A sliding catch keeps the dust bin in a robot vacuum. The bin should click in when pushed down, and come free when a finger moves the catch back.

Heights are from the deck's face; y runs rearward from the edge of the bin's tab.
- Tab: 28 wide, 3 out from the bin's wall, its top at −4.8.
- Pocket in the deck: 42.6 wide, floor at −7.1, open toward the bin and ending at y 19.8.
- The floor is 2 mm thick. It has two slots, 4.4 wide, at x ±12, for guides whose centres run from y 7 to 9.5.
- Spring: 4.4 across, 18 free, 0.43 N/mm, its axis at −4.8 and its rear end at y 19.7. It lies between two ribs, x ±2.3 to 3.7, that start at y 5.7 and rise to −4.2.
- The robot's lid closes 0.5 above the deck.

The loaded bin weighs 0.26 kg. Dust gets in. Make it for 60,000 robots a year.

Clicking in calls for a ramp, and holding calls for a flat underside. The nose has both: 24 mm wide, a 60° ramp above and a level face 0.1 mm over the tab. It laps the tab by 1.4 mm, and the 2.5 mm stroke clears it with 1.1 to spare.

The spring is fitted at 13.7 mm and pushes with 0.43 × 4.3 = 1.8 N. With friction, the bin needs about 2.5 N to push the nose aside.

The body is a 2 mm ABS plate, flush with the deck. It slides on four narrow rails, so dust in the pocket has little to jam. The inner two run astride the spring's ribs.

A smooth plate gives a finger no grip. Its front edge lies 4 mm from the bin, which lets in a nail but hardly a fingertip, while the spring resists with up to 0.43 × 6.8 = 2.9 N. So the plate has a hollow in its top, 16 mm wide, 1 mm deep and from y 3 to 14, whose rear wall the finger pushes. The inner rails carry the 1 mm floor that is left, and may show in it as faint sink marks.

Two 4.2 mm posts go through the slots and take a screw and washer from below. They guide the catch, end its stroke and keep it in. The mould parts under the plate and steps down for the ramp, so it needs no slide.

The part in CadQuery (millimetres):

```python
"""Bin catch. Z runs up from the ground under the robot, with the deck's face at 76.5; Y runs forward, with the edge of the bin's tab at -96."""

import cadquery as cq

THIN = 2
DRAFT = 0.6  # degrees
SMALL_PILOT_R = 0.88
POST_R = 2.1
DECK = 76.5
BIN_FLANGE = 71.7
BIN_LEDGE = 69.4
CATCH = (-21, 21, -113, -97)
CATCH_NOSE = 2.4
CATCH_POST = (12, -103)
CATCH_SPRING_Y = (-115.7, -102)
CATCH_WING, CATCH_NOTCH_X, CATCH_FENCE_X = 2.7, 15, (2.3, 3.7)
CATCH_GRIP, CATCH_GRIP_DEPTH = (-8, 8, -110, -99), 1  # the finger's hollow


def pair(*points):
    """Each point and its image on the left side."""
    return [(side * x, y) for x, y in points for side in (1, -1)]


def rect(z, x0, x1, y0, y1):
    """A rectangle at height z, with its image on the left side unless it lies across the middle."""
    x, y = (x0 + x1) / 2, (y0 + y1) / 2
    points = pair((x, y)) if x else [(0, y)]
    return cq.Workplane("XY", origin=(0, 0, z)).pushPoints(points).rect(x1 - x0, y1 - y0)


def posts(z, r):
    return cq.Workplane("XY", origin=(0, 0, z)).pushPoints(pair(CATCH_POST)).circle(r)


def make_bin_catch():
    """Slides back against its spring on four rails, the inner two astride the spring's fences. Its nose, a ramp of 60 degrees, lies over the bin's tab. A finger pushes it by the hollow in its top."""
    x0, x1, y0, y1 = CATCH
    front, notch = y1 + CATCH_WING, CATCH_NOTCH_X
    fence_in, fence_out = CATCH_FENCE_X
    under = DECK - THIN
    ledge = BIN_LEDGE + 0.05
    foot = BIN_LEDGE - THIN - 0.15

    plate = (
        cq.Workplane("XY", origin=(0, 0, under))
        .polyline([
            (x0, front), (x0, y0), (x1, y0), (x1, front),
            (notch + 2.5, front), (notch, y1), (-notch, y1), (-notch - 2.5, front),
        ])
        .close()
        .extrude(THIN)
        .edges("|Z").edges("<Y").fillet(7)
    )
    nose = (
        cq.Workplane("YZ")
        .polyline([
            (y1 - 1.8, BIN_FLANGE + 0.1),
            (y1 + CATCH_NOSE, BIN_FLANGE + 0.1),
            (y1 + CATCH_NOSE, BIN_FLANGE + 0.5),
            (y1, DECK),
            (y1 - 1.8, DECK),
        ])
        .close()
        .extrude(12, both=True)
    )
    outer_rails = rect(under, x1 - 1.5, x1, y0 + 7, front).extrude(ledge - under, taper=DRAFT)
    inner_rails = rect(under, fence_out + 0.1, fence_out + 1.6, y0 + 0.5, y1 - 2.8).extrude(ledge - under, taper=DRAFT)
    spring_stop = rect(
        under, 0.15 - fence_in, fence_in - 0.15, CATCH_SPRING_Y[1] - 0.03, CATCH_SPRING_Y[1] + 1.8
    ).extrude(ledge - under, taper=DRAFT)
    grip = rect(DECK, *CATCH_GRIP).extrude(-CATCH_GRIP_DEPTH).edges("|Z").fillet(2)

    return (
        plate
        .union(nose)
        .union(outer_rails)
        .union(inner_rails)
        .union(spring_stop)
        .union(posts(under, POST_R + 1).extrude(ledge - under, taper=DRAFT))
        .union(posts(ledge, POST_R).extrude(foot - ledge))
        .cut(posts(foot, SMALL_PILOT_R).extrude(under - foot, taper=DRAFT))
        .cut(grip)
    )


result = make_bin_catch()
```
